This part closes the top and sides of a rack panel's fixed case and stops the drawer inside as it shuts; we need 4,000 a year for dry rooms. Measured from the panel's centre line, middle height and the front face of its mounting ears (2 mm ahead of the rack's own face), these ears lie on the cover's sides 420 mm apart, each held by M3 screws 11 and 24 mm back and 12.5 mm above and below the middle, while a tray 410.8 mm wide and two drawer slides hang inside on M4 pan-head screws (head 8 × 3.1 mm, up to 80 N each) 44, 126 and 208 mm back, plus an M4 × 16 mm earth screw 236 mm back on the right, with its head and a 1.6 mm terminal inside and two nuts, together 7.8 mm high, outside. The drawer's stop edges arrive 13.5 mm back, 194 mm out and up to 18.4 mm high, its walls pass at 14.2 mm, a sprung latch bolt 10 mm high slides in through each side from the front to 19.3 mm back, and nothing may rise above 21.8 mm. The drawer's front plate, 418 mm wide, shuts with its back 3.7 mm back; its lips lie 19.8 to 21 mm above and below the middle, and reach 13 mm back at the top and 27.5 mm at the bottom.

The sides must stand 420 mm apart for the ears, yet hold a tray of 410.8 mm. That leaves 4.6 mm a side: one sheet of 1.0 mm and a dimple 3.6 mm deep. Seven dimples bridge the gap, and the slide screws' 3.1 mm heads disappear in six of them. The seventh takes the earth screw's nuts, which stand 4.2 mm out of the right side, and the screw's end 8.8 mm. 80 N on an M4 screw in 1 mm sheet is only 20 MPa of bearing.

The cover is DC01 steel, turret-punched, folded to a U and powder coated, with screw seats masked. The ear screws bite in extruded collars, which give 2.1 mm of thread where the bare sheet has 1.0.

Two tabs, 21 mm wide, fold down from the top's front edge to 15.2 mm above the middle. They catch 3.2 mm of the drawer's stop edges and clear its walls by 1 mm. Reliefs beside them keep the bend from tearing. The bolt notches are 13 mm high and open to the front, because the bolts are still sprung out as the drawer comes in.

CAD program (FreeCAD, mm):

```python
"""Cover."""

import FreeCAD as App
import Part
from FreeCAD import Vector

CASE_T = 1  # steel sheet of the case; bent at an inside radius of one thickness
M3 = 3
M4_CLEAR = 4.5
COLLAR_H = 1.1
EAR_SCREWS = [(y, z) for y in (11, 24) for z in (12.5, -12.5)]
CASE_W, CASE_TOP, CASE_REAR, SIDE_LOW = 420, 21.2, 247.5, -18.8
COVER_Y, CHEEK_Y, CHEEK_TOP = 13.5, 4.2, 18  # front edge of the top; the sides run on behind the front plate
TAB_X, TAB_W, TAB_DROP = 191.5, 21, 6  # tabs that the drawer shuts against, folded down from the top's front edge
RELIEF_W, RELIEF_L = 1.5, 3.2
NOTCH_Y, NOTCH_H = 20.5, 13  # lets the latch's bolt through the cover's side
DIMPLE_D, DIMPLE_H = 11, 3.6  # in the cover's sides: they carry base and slides, and sink the screws' heads
EARTH_Y = 236
CASE_SCREWS = (44, 126, 208)
DIMPLES = [(s, y) for s in (-1, 1) for y in CASE_SCREWS] + [(1, EARTH_Y)]  # side, y


def block(width, length, height, y, z):
    """A block centred on x, with its front at y and its underside at z."""
    return Part.makeBox(width, length, height, Vector(-width / 2, y, z))


def top_edges(solid, axis):
    """The edges along axis at the top of a block."""
    return [
        e
        for e in solid.Edges
        if e.CenterOfMass.z > solid.BoundBox.ZMax - 0.01 and abs(e.tangentAt(e.FirstParameter).dot(axis)) > 0.99
    ]


def round_sides(solid, radius):
    """Round both top edges that run along y."""
    return solid.makeFillet(radius, top_edges(solid, Vector(0, 1, 0)))


def round_front(solid, radius):
    """Round the top edge at the front."""
    front = min(top_edges(solid, Vector(1, 0, 0)), key=lambda e: e.CenterOfMass.y)
    return solid.makeFillet(radius, [front])


x, top, low = CASE_W / 2, CASE_TOP, SIDE_LOW
length, height = CASE_REAR - COVER_Y, top - low
inside = round_sides(block(CASE_W - 2 * CASE_T, length, height - CASE_T, COVER_Y, low), CASE_T)
cover = round_sides(block(CASE_W, length, height, COVER_Y, low), 2 * CASE_T).cut(inside)

# cheeks behind the front plate
cheek = block(CASE_T, COVER_Y - CHEEK_Y, CHEEK_TOP - low, CHEEK_Y, low)
for side in (-1, 1):
    cover = cover.fuse(cheek.translated(Vector(side * (x - CASE_T / 2), 0, 0)))
cover = cover.cut(block(CASE_W, 2 * NOTCH_Y, NOTCH_H, -NOTCH_Y, -NOTCH_H / 2))

# tabs
relief = block(TAB_W + 2 * RELIEF_W, 2 * RELIEF_L, 2 * CASE_T, COVER_Y - RELIEF_L, top - CASE_T)
tab_inside = round_front(
    block(TAB_W, RELIEF_L - CASE_T, TAB_DROP - CASE_T, COVER_Y + CASE_T, top - TAB_DROP), CASE_T
)
tab = round_front(block(TAB_W, RELIEF_L, TAB_DROP, COVER_Y, top - TAB_DROP), 2 * CASE_T).cut(tab_inside)
for side in (-1, 1):
    place = Vector(side * TAB_X, 0, 0)
    cover = cover.cut(relief.translated(place)).fuse(tab.translated(place))

# dimples
for side, y in DIMPLES:
    to_middle = Vector(-side, 0, 0)
    boss, sink = [
        Part.makeCone(DIMPLE_D / 2 + DIMPLE_H, DIMPLE_D / 2, DIMPLE_H, Vector(side * face, y, 0), to_middle)
        for face in (x - CASE_T, x)
    ]
    screw = Part.makeCylinder(M4_CLEAR / 2, 2 * DIMPLE_H, Vector(side * x, y, 0), to_middle)
    cover = cover.fuse(boss).cut(sink).cut(screw)

# extruded collars, tapped
for side in (1, -1):
    to_middle = Vector(-side, 0, 0)
    for y, z in EAR_SCREWS:
        collar = Part.makeCylinder((M3 + CASE_T) / 2, COLLAR_H, Vector(side * (x - CASE_T), y, z), to_middle)
        thread = Part.makeCylinder(M3 / 2, 2 * (CASE_T + 0.5), Vector(side * (x + 0.5), y, z), to_middle)
        cover = cover.fuse(collar).cut(thread)

result = cover.removeSplitter()
Part.show(result)
```
